Each arm of a 79 g racing quadcopter needs a landing leg under its motor, which also shields the motor's outer side. Datum: motor axis and floor; x outward along the arm.

- The arm ends in a 14 mm pad with flats 12.4 apart, its underside 16 above the floor.
- Four M2 motor screws on a 9 mm circle, at 45° to the arm, come from below and clamp the leg. They have flat heads 4 mm across and 0.5 high, tightened to 125 N each.
- The screws are 5 long, and must reach 2 mm into the motor past the 2 mm arm.
- The motor's spinning ring is 14 mm in diameter, from 20.4 to 24 above the floor. Outside the ring, propellers turn above 27.5.
- A pin from below must reach the 1.5 mm shaft's end while a propeller is pressed on.
- Landing load at the foot: 7.2 N up with 3.4 N outward.
- Grass, grit and cold mornings.
- 12,000 a year.

At 12,000 a year a mould pays, and one moulding can be sole, leg and guard. Glass-filled nylon, PA6-GF30, is stiff enough for the thin struts and takes the screws' pressure, 125 N on 8.8 mm² or 14 MPa.

The sole is 1.3 mm thick. Flat seats 0.3 mm deep leave 1 mm under each head, so a 5 mm screw reaches 2 mm into the motor. Flat heads do not wedge the sole apart. A 2.5 mm hole in the middle admits the pin.

Below the sole a window leaves two struts, 1.3 mm wide and about 2.5 mm deep at the root. The landing load bends them with about 60 N mm, which gives 22 MPa. They run down to a narrow toe.

Above the sole the guard is 0.9 mm thick at its foot and 0.4 mm clear of the ring. It ends at 23.4 mm, well under the propeller. The mould opens upward, with 0.6° of draft on the guard, and one slide from outside forms the window.

CAD program (CadQuery, mm):

```python
"""Leg."""

import math
import cadquery as cq

ARM_ANGLES = (45, 135, 315, 225)  # the four motor screws round the motor axis, measured from the arm's outward direction
DECK, BASE_T = 18, 2  # top of the base plate above the floor, and its thickness
M2_CLEAR = 2.2
PAD_R = 7
PAD_HALF = 6.2
MOTOR_PCD = 9
SOLE_T = 1.3
HEAD_SEAT_D, HEAD_SEAT_H = 4.2, 0.3  # flat seats for the motor screws, which engage one diameter
ANVIL_HOLE = 2.5  # a pin backs the shaft through it while a propeller is pressed on
SOLE_Z = DECK - BASE_T - SOLE_T
GUARD_IN, GUARD_OUT, GUARD_TOP, GUARD_HALF, GUARD_X, GUARD_CORNER = 7.4, 8.3, 23.4, 7, 3.6, 2.8
LEG_OUT, LEG_HALF, TOE_HALF, RIB_TOP, RIB_CORNER = 9.2, 5, 1.9, 22.3, 1.3
LEG_IN, TOE_IN = 5.6, 7.3  # the flat inner face, at the sole and at the floor
WINDOW_HALF, WINDOW_LOW_HALF, WINDOW_Z, LEG_DRAFT = 3.7, 2, (5.4, 20.8), 0.6


def sin(degrees):
    return math.sin(math.radians(degrees))


def cos(degrees):
    return math.cos(math.radians(degrees))


def tan(degrees):
    return math.tan(math.radians(degrees))


def upright(*corners):
    """The corners of the right side, and their mirror images across the y axis."""
    return [*corners, *[(-x, y) for x, y in reversed(corners)]]


def turned(*corners):
    """A piece revolved about z from its section (radius, z)."""
    return cq.Workplane("XZ").polyline(corners).close().revolve(360, (0, 0, 0), (0, 1, 0))


def motor_pad():
    """The end of an arm: a disc with two flats."""
    pad = cq.Workplane("XY", origin=(0, 0, SOLE_Z))
    return pad.circle(PAD_R).extrude(SOLE_T).intersect(
        pad.box(3 * PAD_R, 2 * PAD_HALF, SOLE_T, centered=(True, True, False), combine=False)
    )


def leg_window():
    """The window through guard and leg, seen along the arm."""
    return (
        cq.Workplane("YZ")
        .polyline(upright((WINDOW_LOW_HALF, WINDOW_Z[0]), (WINDOW_HALF, SOLE_Z), (WINDOW_HALF, WINDOW_Z[1])))
        .close()
        .extrude(LEG_OUT + 1)
        .edges("|X and <Z").fillet(0.6)
        .edges("|X and >Z").fillet(0.4)
    )


def guard_inside():
    """Section of the guard's round inner face, from its top down to the underside of the sole."""
    return [(GUARD_IN + (GUARD_TOP - SOLE_Z - SOLE_T) * tan(LEG_DRAFT), GUARD_TOP), (GUARD_IN, SOLE_Z + SOLE_T), (GUARD_IN, SOLE_Z)]


def under_sole():
    """The room under the sole, up to the leg's inner face."""
    return (
        cq.Workplane("XZ")
        .polyline([(0, 0), (TOE_IN, 0), (LEG_IN, SOLE_Z), (0, SOLE_Z)])
        .close()
        .extrude(LEG_OUT, both=True)
    )


lean, high = tan(LEG_DRAFT), GUARD_TOP - SOLE_Z

guard_front = (
    cq.Workplane("YZ")
    .polyline(upright((GUARD_HALF, SOLE_Z), (GUARD_HALF - high * lean, GUARD_TOP)))
    .close()
    .extrude(LEG_OUT)
    .edges("|X and >Z").fillet(GUARD_CORNER)
)
guard_side = (
    cq.Workplane("XZ")
    .polyline([(GUARD_X, SOLE_Z), (LEG_OUT, SOLE_Z), (LEG_OUT, GUARD_TOP), (GUARD_X + high * lean, GUARD_TOP)])
    .close()
    .extrude(LEG_OUT, both=True)
)
guard = (
    turned(*guard_inside(), (GUARD_OUT, SOLE_Z), (GUARD_OUT - high * lean, GUARD_TOP))
    .intersect(guard_front)
    .intersect(guard_side)
)

leg_front = (
    cq.Workplane("YZ")
    .polyline(upright((TOE_HALF, 0), (LEG_HALF, SOLE_Z), (LEG_HALF - 0.1, RIB_TOP - RIB_CORNER), (LEG_HALF - RIB_CORNER, RIB_TOP)))
    .close()
    .extrude(LEG_OUT + 1)
    .edges("|X and <Z").fillet(0.5)
)
leg = (
    turned(*guard_inside(), (LEG_IN / 2, SOLE_Z), (LEG_IN / 2, 0), (LEG_OUT - SOLE_Z * lean, 0), (LEG_OUT, SOLE_Z), (LEG_OUT - high * lean, GUARD_TOP))
    .intersect(leg_front)
    .cut(under_sole())
    .union(guard)
    .cut(leg_window())
)

sole = (
    cq.Workplane("XY", origin=(0, 0, SOLE_Z))
    .circle(GUARD_IN)
    .extrude(SOLE_T)
    .intersect(
        cq.Workplane("XY", origin=(GUARD_X, 0, SOLE_Z))
        .box(GUARD_IN, 2 * GUARD_HALF, SOLE_T, centered=(False, True, False))
    )
    .union(motor_pad())
    .faces("<Z").workplane(origin=(0, 0, SOLE_Z))
    .hole(ANVIL_HOLE)
    .faces("<Z").workplane(origin=(0, 0, SOLE_Z))
    .pushPoints([(MOTOR_PCD / 2 * cos(a), MOTOR_PCD / 2 * sin(a)) for a in ARM_ANGLES])
    .cboreHole(M2_CLEAR, HEAD_SEAT_D, HEAD_SEAT_H)
)

result = leg.union(sole)
```
